A round aluminium deck lifts work trolleys by a flat steel plate and rails. Four of these parts lie between deck and trolley, so that the load sits without rocking and doesn't slide.

- Deck: flat out to 169 mm radius. Screw recesses reach out to 101 mm radius.
- Two locating pins, 30 mm in diameter, stand 135 mm from the axis on opposite sides.
- The four are alike, placed at 90° to each other, each midway between the pin line and the line across it.
- They are glued to the deck, and hold the trolley, which only lies on them, 3 to 5 mm above it.
- Load on all four: 1,000 kg, its centre 75 mm off the axis and 330 mm above them, with stops at 0.16 g.
- Dry hall, 5 to 40 °C.
- 800 a year.

What resists tipping is how far out the support reaches, so each pad is a sector of the deck's rim, from 125 to 168 mm radius. A sector of 74° leaves gaps of 16°, and the pins stand in two of them with almost 4 mm to spare on each side. At a gap the support line is still 168 × cos 8° = 166 mm out. Tipping then takes (166 − 75) / 330 = 0.28 g, against stops of 0.16 g.

The four together have about 32,500 mm², so 9.8 kN presses with 0.3 MPa on average, and with several times that at the loaded edge in a stop.

Rubber grips both faces and evens out small errors in the trolley's plate. At 4 mm it stays thin enough not to let the load sway much. The shape is flat, so it is cut from sheet by laser with no tool. The corners are rounded to 3 mm, so that they don't start to peel.

The part in CadQuery (millimetres):

```python
"""Deck pad. A sector of the deck's rim, about the deck's axis."""

from math import cos, radians, sin
import cadquery as cq

PAD_R, PAD_ANGLE, PAD_T = (125, 168), 74, 4


def polar(radius, angle):
    return radius * cos(radians(angle)), radius * sin(radians(angle))


inner, outer = PAD_R
pad = (
    cq.Workplane("XY")
    .moveTo(*polar(inner, -PAD_ANGLE / 2))
    .lineTo(*polar(outer, -PAD_ANGLE / 2))
    .threePointArc((outer, 0), polar(outer, PAD_ANGLE / 2))
    .lineTo(*polar(inner, PAD_ANGLE / 2))
    .threePointArc((inner, 0), polar(inner, -PAD_ANGLE / 2))
    .close()
    .extrude(PAD_T)
    .edges("|Z")
    .fillet(3)
)

result = pad
```
